This is the large gear of the step between a forearm motor and its reducer. It turns the reducer's hollow input shaft.

The shaft's shoulder is the datum. From it, a seat of 60.05 mm runs for 16 mm, with a 10 mm wide key that stands 3 mm proud; the shoulder itself is 70 mm across. The pinion has 18 teeth of module 2.5 at 20°, sits 97.5 mm away between centres, and its teeth reach from 1 mm behind the shoulder to 17 mm in front of it. Another gear turns at its own speed 22 mm in front of the shoulder.

The pinion brings up to 60 Nm, in both directions, at 3,000 rpm. Backlash should be about 0.1 mm; the reducer behind divides it by 60. There is oil all round. We can't grind tooth flanks. Yearly need: 400.

Centre distance and pinion fix the tooth count: 2 × 97.5 / 2.5 − 18 = 60. What stays open is the width, the body and the steel.

The tooth force is 60 Nm / 22.5 mm = 2,670 N. With a 16 mm face, the root stress is about 2,670 / (16 × 2.5 × 0.42) = 159 MPa, easy for case-hardened 16MnCr5. The face equals the seat's length, lies 1 mm inside the pinion's teeth at both ends, and leaves 6 mm to the next gear. There is no room for a hub worth having, so the gear is a plain disc.

It is turned, broached for the key, hobbed and case-hardened. The flanks stay as hobbed, which the reducer forgives. Only the bore is ground afterwards, to 60 mm, because hardening moves it and the 0.05 mm press fit needs a true size.

The part in build123d (millimetres):

```python
"""A4 gear."""

import math
from collections import namedtuple
from functools import cache
from types import SimpleNamespace as Sizes
from build123d import *

UP = Location()
RIGHT, LEFT = Plane.XZ.location, Plane((0, 0, 0), (1, 0, 0), (0, 1, 0)).location
ADD, CUT = Mode.ADD, Mode.SUBTRACT
LEAD_IN = 0.5
PITCH = {4: 0.7, 5: 0.8, 6: 1, 8: 1.25, 10: 1.5, 12: 1.75, 16: 2, 24: 3}
TAP_DRILL = {4: 3.3, 5: 4.2, 6: 5, 8: 6.8, 10: 8.5, 12: 10.2, 16: 14, 24: 21}
CLEARANCE = {4: 4.5, 5: 5.5, 6: 6.6, 8: 9, 10: 11, 12: 13.5, 16: 17.5, 24: 26}
KEY = {6: (6, 3.5, 2.8), 8: (7, 4, 3.3), 10: (8, 5, 3.3)}  # DIN 6885 by width: high, deep in the shaft, deep in the hub


def along(z):
    return Pos(0, 0, z)


def spin(angle):
    return Rot(0, 0, angle)


def evenly(count, first=0):
    return [first + 360 * k / count for k in range(count)]


def polar(r, angle):
    return r * math.cos(math.radians(angle)), r * math.sin(math.radians(angle))


def circle_of(pcd, angles, at=UP, way=UP):
    return [at * Pos(*polar(pcd / 2, a)) * way for a in angles]


def turn(profile, at=UP, mode=ADD):
    """Revolves the corners (r, z) of an outline about the z of at."""
    revolve(at * RIGHT * Face(outline(profile)), Axis(at), mode=mode)


def outline(corners):
    """A closed wire through corners (x, y), or (x, y, fillet); a negative fillet is a chamfer."""
    points, ends, edges = [Vector(*c[:2]) for c in corners], [], []
    for k, (p, c) in enumerate(zip(points, corners)):
        come, go, size = (p - points[k - 1]).normalized(), (points[(k + 1) % len(points)] - p).normalized(), c[2] if len(c) > 2 else 0
        run = -size if size < 0 else size * math.tan(math.radians(come.get_angle(go)) / 2)
        ends.append((p - come * run, come if size > 0 else None, p + go * run))
    for (a, come, b), (c, _, _) in zip(ends, ends[1:] + ends[:1]):
        if (b - a).length > 1e-6:
            edges.append(Edge.make_line(a, b) if come is None else Edge.make_tangent_arc(a, come, b))
        if (c - b).length > 1e-6:
            edges.append(Edge.make_line(b, c))
    return Wire(edges)


def slab(corners, z0, z1, at=UP, mode=ADD, edge=0):
    """Extrudes an outline from z0 to z1; edge rounds the rim at z1."""
    solid = Solid.extrude(along(z0) * Face(outline(corners)), (0, 0, z1 - z0))
    if edge:
        solid = solid.fillet(edge, solid.edges().filter_by_position(Axis.Z, z1, z1))
    add(at * solid, mode=mode)


def oblong(x0, x1, y0, y1, r=0):
    return [(x, y, r) for x, y in ((x0, y0), (x1, y0), (x1, y1), (x0, y1))]


def disc(d, z0, z1, at=UP, mode=ADD):
    """A cylinder at one place or at several."""
    one = Solid.make_cylinder(d / 2, abs(z1 - z0), Plane.XY.offset(min(z0, z1)))
    add([place * one for place in (at if isinstance(at, list) else [at])], mode=mode)


Hole = namedtuple("Hole", "at d depth tap tap_depth pitch reamed", defaults=(0, 0, 0, False))


def drill(holes):
    cutters = []
    for h in holes:
        mouth = [(h.d / 2, -h.tap_depth), (h.tap / 2, -h.tap_depth), (h.tap / 2, 0)] if h.tap else [(h.d / 2, 0)]
        section = RIGHT * Face(outline([(0, -h.depth - 0.3 * h.d), (h.d / 2, -h.depth), *mouth, (0, 0)]))
        cutters.append(h.at * Solid.revolve(section, 360, Axis.Z))
    add(cutters, mode=CUT)


def set_screw_hole(at, wall):
    return [Hole(at, TAP_DRILL[6], wall + 6, 6, wall + 3, PITCH[6])]


Gear = namedtuple("Gear", "module teeth face bore key hub long")
A1_PINION = Gear(3, 20, 30, 32, 10, 48, 73)
A1_GEAR = Gear(3, 96, 25, 110, 0, 0, 25)
A4_GEAR = Gear(2.5, 60, 16, 60, 10, 0, 16)
IDLER = Gear(2.5, 26, 16, 22, 0, 30, 19.6)
BACKLASH = 0.1


def keyway(d, wide, z0, z1):
    slab(oblong(0, d / 2 + KEY[wide][2], -wide / 2, wide / 2), z0, z1, mode=CUT)


CENTRE_GEAR = Sizes(z=100, flange=150, flange_t=11, pcd=132, bore=94, sunk=9)  # the flange to which A1_GEAR, another gear, is screwed
CENTRE_GEAR_SCREWS = circle_of(CENTRE_GEAR.pcd, evenly(6))


def tooth_gap(module, teeth):
    """One flank of a gap that lies on +x, from the root to beyond the tip, as (x, y)."""
    pitch, involute = module * teeth / 2, lambda a: math.tan(a) - a
    base, root = pitch * math.cos(math.radians(20)), pitch - 1.25 * module
    half = (math.pi * module + BACKLASH) / (4 * pitch) - involute(math.radians(20))
    radii = [root + 2.4 * module * k / 6 for k in range(7)]
    return [polar(r, math.degrees(half + involute(math.acos(min(base / r, 1))))) for r in radii]


def gap_wire(flank):
    mirrored = [(x, -y) for x, y in flank]
    return Wire([Edge.make_spline([Vector(*p) for p in flank]), Edge.make_line(flank[-1], mirrored[-1]),
                 Edge.make_spline([Vector(*p) for p in mirrored]), Edge.make_line(mirrored[0], flank[0])])


def gear_blank(g):
    """The teeth start at z = 0, and the hub follows; the idler has a hub on each side."""
    tip, r, c = g.module * (g.teeth + 2) / 2, g.bore / 2, LEAD_IN
    z0 = (g.face - g.long) / 2 if g is IDLER else 0
    z1 = z0 + g.long
    before = [(g.hub / 2, z0), (g.hub / 2, 0)] if z0 else []
    after = [(g.hub / 2, g.face), (g.hub / 2, z1)] if g.hub else []
    return [(r, z0 + c), (r + c, z0), *before, (tip - c, 0), (tip, c), (tip, g.face - c), (tip - c, g.face), *after, (r + c, z1), (r, z1 - c)]


A1_PINION_HOLE = set_screw_hole(Pos(0, A1_PINION.hub / 2, 52) * LEFT, (A1_PINION.hub - A1_PINION.bore) / 2)


@cache
def make_spur_gear(g):
    with BuildPart() as gear:
        turn(gear_blank(g))
        gap = Solid.extrude(Face(gap_wire(tooth_gap(g.module, g.teeth))), (0, 0, g.face))
        add([spin(a) * gap for a in evenly(g.teeth, 180 / g.teeth)], mode=CUT)
        if g.key:
            keyway(g.bore, g.key, 0, g.long)
        if g is A1_PINION:
            drill(A1_PINION_HOLE)
        if g is A1_GEAR:
            disc(CLEARANCE[8], 0, g.long, CENTRE_GEAR_SCREWS, CUT)
            disc(15, g.long - CENTRE_GEAR.sunk, g.long, CENTRE_GEAR_SCREWS, CUT)
    return gear.part


result = make_spur_gear(A4_GEAR)
```
